Guide rollers in a small machine tool each need a fixed axle on an 8 mm aluminium plate. There are eight to a machine, so 3,200 a year.

From the plate's face, z = 0, the roller fills z 2 to 18. It holds two 688 bearings, 8 x 16 x 5, with a 6 mm spacer ring between their inner rings. The inner rings are about 10.5 across at their faces. The plate offers a seat 8.0 in diameter and 2.3 deep, with an M4 thread through its centre. An M4 screw, tightened to 3 N m, comes from the roller's far side through a 4 mm thick ring that rests on the outer bearing.

The roller presses sideways with up to 250 N at z = 10. The axle must stay square and must not turn in its seat. Fine dust is about.

This is a small round part in thousands, so it is turned from free-cutting steel. Journal and spigot are cut in one chucking to keep them in line, and the part is blackened.

A spigot of 7.97, 2 long, centres it in the seat. A 14 mm collar spreads the clamping on the aluminium. Above it a 10 mm nose, 0.4 high, meets only the inner ring, so the collar clears the turning parts.

The 7.99 journal ends at z 17.5, half a millimetre inside the outer bearing. The ring therefore always clamps the bearings and never the axle's end.

3 N m on M4 gives about 3,750 N. The collar would start to lift at roughly 9 N m, against 250 x 10 = 2.5 N m. At the journal's root, with its 4.2 bore, bending is 250 x 8/46 = 43 MPa.

The part in build123d (millimetres):

```python
"""Roller axle."""

from build123d import *

PLATE = 8
STAND = 10  # plate face to the roller's middle
ROLLER_W = 16
SEAT_FIT = 0.03
AXLE_D, AXLE_COLLAR_D, AXLE_BORE, AXLE_SEAT_D, AXLE_SPIGOT = 7.99, 14, 4.2, 8, 2
AXLE_NOSE_D, AXLE_NOSE = 10, 0.4  # the step that bears on the inner ring
AXLE_COLLAR = STAND - ROLLER_W / 2
AXLE_JOURNAL = ROLLER_W - 0.5  # ends inside the outer bearing, so that the ring under the screw's head clamps the inner rings
UP, DOWN = (Align.CENTER, Align.CENTER, Align.MIN), (Align.CENTER, Align.CENTER, Align.MAX)


def top(points, z=PLATE):
    """Places on a plate's upper face."""
    return [Location((x, y, z)) for x, y in points]


def holes(places, d, depth, lead_in=0):
    """Flat-bottomed holes into the piece being built, with a 45 degree lead-in."""
    with Locations(*places):
        Cylinder(d / 2, depth, align=DOWN, mode=Mode.SUBTRACT)
        if lead_in:
            Cone(d / 2, d / 2 + lead_in, lead_in, align=DOWN, mode=Mode.SUBTRACT)


def rounded(corners):
    """A face from corners (x, y) or (x, y, radius)."""
    with BuildSketch() as face:
        Polygon(*[c[:2] for c in corners], align=None)
        for x, y, radius in (c for c in corners if len(c) == 3):
            fillet(face.vertices().sort_by_distance((x, y, 0))[0], radius)
    shape = face.sketch.face()
    return shape if shape.normal_at().Z > 0 else -shape


def turned(corners):
    """A half section (radius, z), ready to be revolved about Z."""
    return Plane.XZ * rounded(corners)


AXLE_SPIGOT_D, AXLE_SHOULDER, AXLE_END = AXLE_SEAT_D - SEAT_FIT, AXLE_COLLAR - AXLE_NOSE, AXLE_COLLAR + AXLE_JOURNAL


def axle_on_collar(throw):
    """Adds the journal, and that far off its axis the spigot and the screw's bore."""
    r, spigot = AXLE_D / 2, AXLE_SPIGOT_D / 2
    revolve(turned([(0, AXLE_SHOULDER), (AXLE_NOSE_D / 2, AXLE_SHOULDER), (AXLE_NOSE_D / 2, AXLE_COLLAR), (r, AXLE_COLLAR),
                    (r, AXLE_END - 0.3), (r - 0.3, AXLE_END), (0, AXLE_END)]), Axis.Z)
    revolve(Pos(X=throw) * turned([(0, -AXLE_SPIGOT), (spigot - 0.3, -AXLE_SPIGOT), (spigot, 0.3 - AXLE_SPIGOT), (spigot, 0), (0, 0)]), Axis((throw, 0, 0), (0, 0, 1)))
    holes(top([(throw, 0)], AXLE_END), AXLE_BORE, AXLE_END + AXLE_SPIGOT)


with BuildPart() as axle:
    Cylinder(AXLE_COLLAR_D / 2, AXLE_SHOULDER, align=UP)
    axle_on_collar(0)

result = axle.part
```
